Rear light of a small scooter; two sit in the back of its plastic shell. z points out of the shell, and z = 0 is the seat; mm.
- Shell: hole Ø14.06, with a shallow recess Ø16.4 round it; behind the seat the bowed wall is 1.4 to 2.6 thick; the light goes in from outside
- Light source: a red 5 mm LED with a collar of Ø5.8, pushed in and glued from the inner side. From the collar's front face to its tip it is 7.6 long.
- Must glow red, keep jets of water out at its seat, and survive a knock when the scooter falls over
- 20,000 a year

This face may be knocked when the scooter falls, so it is red polycarbonate, moulded in one piece with the LED's holder.

The face is 1.8 mm thick and Ø16, and covers the joint. Behind it a thin spigot, Ø14 and 5 mm long, centres the light in the hole. Only 1.4 to 2.6 mm of it lie in the shell's wall, a short path for the glue, so besides the glue on the seat and in the hole a bead goes round the spigot where it stands out inside the shell. In the middle stands a tube for the LED, bored 5.06 to 5.24 mm and open to the inside. The LED's collar stops on the tube's end at z −8, which puts its tip 0.4 mm behind the face. Spigot and tube are separate thin rings, because a solid plug would sink and cloud.

The recess leaves only 0.2 mm round the flange, too little for a gate's vestige. The flange therefore has a flat 0.5 mm deep, and the gate sits there.

CAD program (CadQuery, mm):

```python
"""Tail lens."""

import math
import cadquery as cq

GATE_FLAT = 0.5  # depth of the flat on each lens's rim
TAIL_D = 14


def tan(degrees):
    return math.tan(math.radians(degrees))


def gate_flat(r, z):
    """What a flat takes off a lens's rim above z, so that the vestige of its gate stands clear of the seat."""
    return (
        cq.Workplane("XZ")
        .polyline([(r - GATE_FLAT, z), (r + 1, z), (r + 1, z + 3), (r - GATE_FLAT - 3 * tan(3), z + 3)])
        .close()
        .extrude(r, both=True)
    )


r = TAIL_D / 2
lens = (
    cq.Workplane("XZ")
    .polyline([
        (0, 1.8), (r + 0.9, 1.8), (r + 1, 0), (r, 0), (r - 0.1, -5), (r - 1.4, -5), (r - 1.5, 0),
        (3.9, 0), (3.75, -8), (2.62, -8), (2.53, 0), (0, 0),
    ])
    .close()
    .revolve(360, (0, 0, 0), (0, 1, 0))
    .faces(">Z")
    .edges("%CIRCLE")
    .fillet(1)
    .cut(gate_flat(r + 1, 0))
)

result = lens
```
